Lid and mounting of a waterproof servo. Datum: the case's top face; x from its middle.

- Case 40.7 x 20.4 mm, M2 threads at ±17.4, ±7.3 for M2x18 screws, each with a 1.9 x 0.5 mm O-ring under its 4 mm pan head. On it lies a deck, 38.5 x 18.2 mm, R1.5, corner posts to z 2.5, with a 0.7 mm O-ring round its foot.
- Bay: 4.3 mm holes on 48 x 10 mm, mounting face z 5.2, opening 41.5 x 21 mm, 18 mm free above.
- Output at x 10.2: 17.4 mm wheel to z 9.6; 10 mm bearing, z 13.1 to 15.6; 6 mm shaft with a 1.1 mm O-ring above.
- 1.5 mm gear pins, each in a 3.5 x 1.8 mm bush: x -1.2, top z 13.9, bush from z 12.0; x -10.5, top z 14.3, bush from z 12.9. A 15.7 mm wheel turns on each, to z 12.6 on the first, but dished to z 11.8 over the middle 11 mm, where the bush dips in, and to z 4.2 on the second.
- A 2 mm pin on the wheel, radius 6.4, top z 12.8, must stop 90 degrees either side of +x.

Loads: bearing 170 N, middle pin 210 N, stop 283 N. Axes within 0.03 mm. 20,000 yearly.

Ears, columns, lugs and bosses in one piece call for injection moulding, here in PA6-GF30. Axes within 0.03 mm are more than I ask of a moulding, so the register round the deck, the seal's rebate, and the bearing and bush seats are milled in one set-up.

The bushes earn their place: 210 N on a bare 1.5 mm pin would press the nylon to about 80 MPa, and a 3.5 mm bush brings that to 43, over the 1.4 mm between its 0.2 mm bevels.

The rebate is 0.55 mm deep and squeezes the 0.7 mm cord by a fifth, while the rim bears on the case. A 7.9 mm gland in a raised crown squeezes the shaft's ring. Columns under the screw heads stand on the deck's posts, so tightening doesn't bend the roof.

Two lugs with rounded cradles catch the stop pin. The ears are 2.5 mm thick, with a gusset at each end.

The model, in CadQuery:

```python
"""Top cover."""

import math
import cadquery as cq

CASE_L, CASE_W, CORNER_R = 40.7, 20.4, 1.0
BASE_H = 5.4
CASE_H = 17.4
CASE_TOP = BASE_H + CASE_H
SCREW_X, SCREW_Y = 17.4, 7.3
SCREW_CLEAR = 2.2
HEAD_D = 4.0
RING_POCKET_D, RING_POCKET_H = 3.1, 0.4
DRAFT, BORE_DRAFT = 0.6, 0.5
RIB = 0.9
BACKLASH = 0.02
MOTOR_PINION = (0.3, 14, 0.2, 0.05)  # module, teeth, profile shift, backlash
FIRST_WHEEL = (0.3, 52, -0.2, BACKLASH)
FIRST_PINION, SECOND_WHEEL = (0.3, 11, 0.3, BACKLASH), (0.3, 51, -0.3, BACKLASH)
SECOND_PINION, THIRD_WHEEL = FIRST_PINION, SECOND_WHEEL
THIRD_PINION = (0.4, 15, 0.2, BACKLASH)
OUTPUT_WHEEL = (0.4, 42, -0.2, BACKLASH)
STAGES = [(MOTOR_PINION, FIRST_WHEEL), (FIRST_PINION, SECOND_WHEEL), (SECOND_PINION, THIRD_WHEEL), (THIRD_PINION, OUTPUT_WHEEL)]
CENTRES = [pinion[0] * (pinion[1] + wheel[1]) / 2 for pinion, wheel in STAGES]
OUTPUT_X = 10.2
MIDDLE_X = OUTPUT_X - CENTRES[3]
END_X = MIDDLE_X - CENTRES[2]
PIN_D = 1.5
MIDDLE_PIN_TOP = 36.7
END_PIN_TOP = 37.1
BUSH_D = 3.5
BUSH_L = 1.8
BUSH_SEAT_D = 0.99 * BUSH_D  # nylon bears 1 % of stretch
EDGE, LEAD_IN, FILLET = 0.1, 0.3, 0.4
FIRST_Z = 24.3
FIRST_PINION_L = 3.2
SECOND_Z = 25.7
DRUM_H = 5.4
DRUM_WEB = 1.6
SECOND_PINION_Z, SECOND_PINION_L = SECOND_Z + DRUM_H - DRUM_WEB, 5.9
THIRD_PINION_Z, THIRD_PINION_FACE = FIRST_Z + FIRST_PINION_L, 5.5
THIRD_Z, THIRD_T = THIRD_PINION_Z + THIRD_PINION_FACE, 2.4
DISH_DEPTH = 0.8
THIRD_STUB_L = THIRD_T - DISH_DEPTH
OUTPUT_Z = 27.6
BEARING_D = 10
BEARING_W = 2.5
BEARING_PLAY = 0.01  # the bearing slides in by hand; the top cover shuts it in
SEAT_D = BEARING_D + BEARING_PLAY
NECK_TOP = 8.3
UPPER_BEARING_Z = OUTPUT_Z + NECK_TOP
STOP_PIN_D = 2
STOP_PIN_R = 6.4
DECK_L = 38.5
DECK_W = 18.2
DECK_R = 1.5
POST_TOP = 2.5
GEAR_ROOM = 0.25
GROOVE_W = 0.8
COVER_H, ROOF_TOP, ROOF_T = 17.0, 15.9, 1.5  # closed, the roof is 38.7 over the base and the crown 39.8
COVER_PLAY = 0.03  # a side, round the deck; the rim bears on the middle case, and the corner columns on the deck's posts
REBATE_H = 0.55  # milled out of the solid rim; it holds the upper seal, squeezed by 20 %, and is filled to 85 %
SLOPE_L, SLOPE_H = 4.0, 1.4
CROWN_D, SEAT_BOSS_D, HEADROOM = 13.0, 12.8, 13.2  # the stop pin sweeps under the headroom
GLAND_D, GLAND_MOUTH = 7.9, 0.2  # squeezes the shaft's O-ring by 12 %, and is filled to 70 %, or 81 % with the shaft lifted
GLAND_LIP, GLAND_LIP_SLOPE = 0.25, 0.15  # keeps the ring in
BUSH_BOSS_D, BUSH_PROUD, PIN_ROOM = 5.6, 0.1, 0.7
COLUMN_R, COVER_HEAD_SEAT = 2.0, 14.3
EAR_Z, EAR_T, EAR_W, EAR_SPAN, EAR_R = 5.2, 2.5, 18.4, 54, 1.5
EAR_HOLE_D, EAR_PITCH, EAR_SLOT = 4.3, (48, 10), 2.6  # standard servo bay, holes on 48 x 10
GUSSET_L, GUSSET_H, GUSSET_T = 5.0, 2.0, 1.4
LUG_L, LUG_ROOT_L, LUG_Y, LUG_Z, LUG_CORE_D = 3.5, 7.0, 5.2, 10.1, 2.0
CRADLE_R, CRADLE_DEPTH = 1.1, 0.3
OUTPUT_END_PLAY, THIRD_END_PLAY, SECOND_END_PLAY = 0.15, 0.2, 0.3
SCREW_PLACES = [(sx * SCREW_X, sy * SCREW_Y) for sx in (-1, 1) for sy in (-1, 1)]


def tip_d(gear):
    module, teeth, shift, _ = gear
    return module * (teeth + 2 + 2 * shift)


def level(z):
    return cq.Workplane("XY", origin=(0, 0, z))


def rounded_rect(length, width, radius):
    return cq.Sketch().rect(length, width).vertices().fillet(radius).reset()


def deck_outline(grow=0.0):
    return rounded_rect(DECK_L + 2 * grow, DECK_W + 2 * grow, DECK_R + grow)


def drafted_block(length, width, radius, foot, top):
    """A rounded block that widens upwards by the draft."""
    grow = (top - foot) * math.tan(math.radians(DRAFT))
    upper = rounded_rect(length + 2 * grow, width + 2 * grow, radius + grow)
    return (
        level(foot)
        .placeSketch(rounded_rect(length, width, radius), upper.moved(cq.Location(cq.Vector(0, 0, top - foot))))
        .loft()
    )


def corner_lands(radius, foot, top):
    """A block in each corner of the case, rounded about its screw."""
    land = drafted_block(CASE_L - 2 * (SCREW_X - radius), CASE_W - 2 * (SCREW_Y - radius), radius, foot, top).val()
    return cq.Workplane("XY").rarray(CASE_L, CASE_W, 2, 2).eachpoint(lambda place: land.moved(place))


def roof_slope(z):
    """The wedge taken off the low end of a roof at height z."""
    return (
        cq.Workplane("XZ")
        .polyline([(-CASE_L / 2, z - SLOPE_H), (-CASE_L / 2 + SLOPE_L, z), (-CASE_L / 2, z)])
        .close()
        .extrude(CASE_W, both=True)
    )


def cover_bush_feet():
    """Where the top cover's two bushes end, just over their gears."""
    return [(END_X, SECOND_PINION_Z + SECOND_PINION_L + SECOND_END_PLAY - CASE_TOP), (MIDDLE_X, THIRD_Z + THIRD_STUB_L + THIRD_END_PLAY - CASE_TOP)]


def stop_lugs(height):
    """Two cored buttresses, each with a cradle that takes the stop pin a quarter turn from mid travel."""
    face = OUTPUT_X - STOP_PIN_D / 2
    front = face + CRADLE_DEPTH
    hollows = (
        level(LUG_Z)
        .moveTo(face + CRADLE_R, STOP_PIN_R)
        .circle(CRADLE_R)
        .moveTo(face - LUG_L + LUG_CORE_D / 2, (LUG_Y + CASE_W / 2) / 2)
        .circle(LUG_CORE_D / 2)
        .extrude(height)
    )
    return (
        level(LUG_Z)
        .polyline([(front, LUG_Y), (front, CASE_W / 2), (front - LUG_ROOT_L, CASE_W / 2), (front - LUG_L, LUG_Y)])
        .close()
        .extrude(height)
        .cut(hollows)
        .mirror("XZ", union=True)
    )


SEAT_FLOOR = UPPER_BEARING_Z + BEARING_W + OUTPUT_END_PLAY - CASE_TOP


def top_cover_room():
    """The inside of the top cover: gear room, columns with their screw holes, lugs, seal rebate, bearing seat, gland and bush seats."""
    ceiling = ROOF_TOP - ROOF_T
    room = level(POST_TOP).placeSketch(deck_outline(COVER_PLAY)).extrude(ceiling - POST_TOP, taper=DRAFT)
    for x, diameter, foot in [(OUTPUT_X, SEAT_BOSS_D, HEADROOM)] + [(x, BUSH_BOSS_D, foot + BUSH_PROUD) for x, foot in cover_bush_feet()]:
        room = room.cut(level(foot).moveTo(x, 0).circle(diameter / 2).extrude(ceiling - foot))
    room = room.faces(">Z").edges().fillet(FILLET)
    room = room.cut(roof_slope(ceiling))

    # A solid column under each screw's head; beside the output wheel it is cut back to a channel
    for radius, foot in ((COLUMN_R, POST_TOP), (HEAD_D / 2 + 0.1 + RIB, HEADROOM)):
        room = room.cut(corner_lands(radius, foot, ceiling))
    hole_l = COVER_HEAD_SEAT - POST_TOP
    hole_r = SCREW_CLEAR / 2 + hole_l * math.tan(math.radians(BORE_DRAFT))
    room = room.union(level(POST_TOP).pushPoints(SCREW_PLACES).circle(hole_r).extrude(hole_l, taper=BORE_DRAFT))

    channel_h = LUG_Z - POST_TOP
    grow = channel_h * math.tan(math.radians(BORE_DRAFT))
    room = room.union(
        level(POST_TOP)
        .moveTo(OUTPUT_X, 0)
        .circle(tip_d(OUTPUT_WHEEL) / 2 + GEAR_ROOM + grow)
        .extrude(channel_h, taper=BORE_DRAFT)
    )
    for side in (-1, 1):
        plane = cq.Plane(
            origin=(SCREW_X, side * SCREW_Y, POST_TOP),
            xDir=(SCREW_X - OUTPUT_X, side * SCREW_Y, 0),
            normal=(0, 0, 1),
        )
        room = room.union(
            cq.Workplane(plane)
            .center(-COLUMN_R, 0)
            .rect(2 * COLUMN_R + 2 * grow, SCREW_CLEAR + 2 * grow)
            .extrude(channel_h, taper=BORE_DRAFT)
        )
    room = room.cut(stop_lugs(ceiling - LUG_Z))
    room = room.union(level(0).placeSketch(deck_outline(COVER_PLAY)).extrude(POST_TOP))
    room = room.union(level(0).placeSketch(deck_outline(GROOVE_W)).extrude(REBATE_H))

    room = room.union(
        cq.Workplane("XZ", origin=(OUTPUT_X, 0, 0))
        .polyline([
            (0, HEADROOM), (SEAT_D / 2 + LEAD_IN, HEADROOM), (SEAT_D / 2, HEADROOM + LEAD_IN), (SEAT_D / 2, SEAT_FLOOR),
            (GLAND_D / 2 + GLAND_MOUTH, SEAT_FLOOR), (GLAND_D / 2, SEAT_FLOOR + GLAND_MOUTH), (GLAND_D / 2, COVER_H - EDGE - GLAND_LIP_SLOPE),
            (GLAND_D / 2 - GLAND_LIP, COVER_H - EDGE), (GLAND_D / 2 - GLAND_LIP, COVER_H), (0, COVER_H)])
        .close()
        .revolve(360, (0, 0, 0), (0, 1, 0))
    )
    for (x, foot), pin_top in zip(cover_bush_feet(), (END_PIN_TOP, MIDDLE_PIN_TOP)):
        room = room.union(level(foot).moveTo(x, 0).circle(BUSH_SEAT_D / 2).extrude(BUSH_L))
        room = room.union(level(foot).moveTo(x, 0).circle(PIN_D / 2 + 2 * EDGE).extrude(pin_top + PIN_ROOM - CASE_TOP - foot))
    return room


swell = EAR_Z * math.tan(math.radians(DRAFT))  # the rim is flush with the middle case
cover = (
    level(EAR_Z)
    .placeSketch(rounded_rect(CASE_L + 2 * swell, CASE_W + 2 * swell, CORNER_R + swell))
    .extrude(ROOF_TOP - EAR_Z, taper=DRAFT)
    .union(drafted_block(CASE_L, CASE_W, CORNER_R, 0, EAR_Z))
    .cut(roof_slope(ROOF_TOP))
)
crown = level(ROOF_TOP).moveTo(OUTPUT_X, 0).circle(CROWN_D / 2 + 1).extrude(COVER_H - ROOF_TOP, taper=45)
cover = cover.union(crown)

ear_outline = (
    rounded_rect(EAR_SPAN, EAR_W, EAR_R)
    .rarray(*EAR_PITCH, 2, 2)
    .circle(EAR_HOLE_D / 2, mode="s")
    .reset()
    .rarray(EAR_SPAN, EAR_PITCH[1], 2, 2)
    .rect(EAR_SPAN - EAR_PITCH[0], EAR_SLOT, mode="s")
    .reset()
)
cover = cover.union(level(EAR_Z).placeSketch(ear_outline).extrude(EAR_T))
gussets = (
    cq.Workplane("XZ", origin=(0, 0, EAR_Z + EAR_T))
    .polyline([(-CASE_L / 2 - GUSSET_L, 0), (CASE_L / 2 + GUSSET_L, 0), (CASE_L / 2 - 0.5, GUSSET_H), (0.5 - CASE_L / 2, GUSSET_H)])
    .close()
    .extrude(GUSSET_T / 2, both=True)
)
cover = cover.union(gussets)

cover = cover.cut(corner_lands(HEAD_D / 2 + 0.1, COVER_HEAD_SEAT, ROOF_TOP))
cover = cover.cut(top_cover_room())
ring_pockets = level(COVER_HEAD_SEAT - RING_POCKET_H).pushPoints(SCREW_PLACES).circle(RING_POCKET_D / 2).extrude(RING_POCKET_H)
cover = cover.cut(ring_pockets)

result = cover
```
